- Upright that ties the floor plate of a pallet vehicle to the side tube of its frame, beside a drive wheel's bay.
- Datum: top of the floor plate, and the side tube's centreline. The tube's underside is 247.1 mm up and 38.1 mm wide; its corners have a 6 mm radius, which leaves 26.1 mm flat.
- At two of the four places, the edge of a 9.53 mm plate meets the post 19 mm inboard of the centreline, 115 to 125 mm up. It holds a wheel suspension and brings up to 1.2 kN along the vehicle.
- Outboard, a hatch frame leaves 21 mm from the centreline.
- All joints are permanent. Dry indoor use.
- 200 a year.

The post has to fill a fixed height and offer flat faces to three neighbours, so a plain length of box tube does the whole job. It is S355, 50.8 x 38.1 x 3 mm, sawn square to 247.1 mm and welded at both ends.

The 38.1 mm side lies across the vehicle. It matches the side tube above, so the faces run flush. The post's two long walls then stand under the tube's rounded corners, and the weld there fills a groove that opens from 0.8 mm at the root to 6 mm at the face. It also puts the inner face exactly at the suspension plate's edge and leaves 2 mm to the hatch frame.

The 50.8 mm side lies along the vehicle, in the direction of the force. Taken as a beam on two supports, 1.2 kN at 120 mm up gives 74 N m, or about 12 MPa. Strength doesn't decide the section; the weld faces do. There are no holes, and the post is powder coated with the frame.

The model, in build123d:

```python
"""Side post."""

from build123d import *

SKIN = 1.9
PLATE = 4.76
SKIRT = 30  # ground clearance
DECK = 360
FLOOR = SKIRT + PLATE
FRAME_TOP = DECK - SKIN
TUBE, TUBE_LOW, TUBE_DEEP, TUBE_WALL, TUBE_R = 50.8, 38.1, 76.2, 3, 6
SUB = Mode.SUBTRACT


def box_section(w, h, plane):
    with BuildSketch(plane) as sketch:
        RectangleRounded(w, h, TUBE_R)
        RectangleRounded(w - 2 * TUBE_WALL, h - 2 * TUBE_WALL, TUBE_R - TUBE_WALL, mode=SUB)
    return sketch.sketch


length = FRAME_TOP - TUBE_DEEP - FLOOR
depth = TUBE_LOW

with BuildPart() as tube:
    extrude(box_section(TUBE, depth, Plane.XY), length)

result = tube.part
```
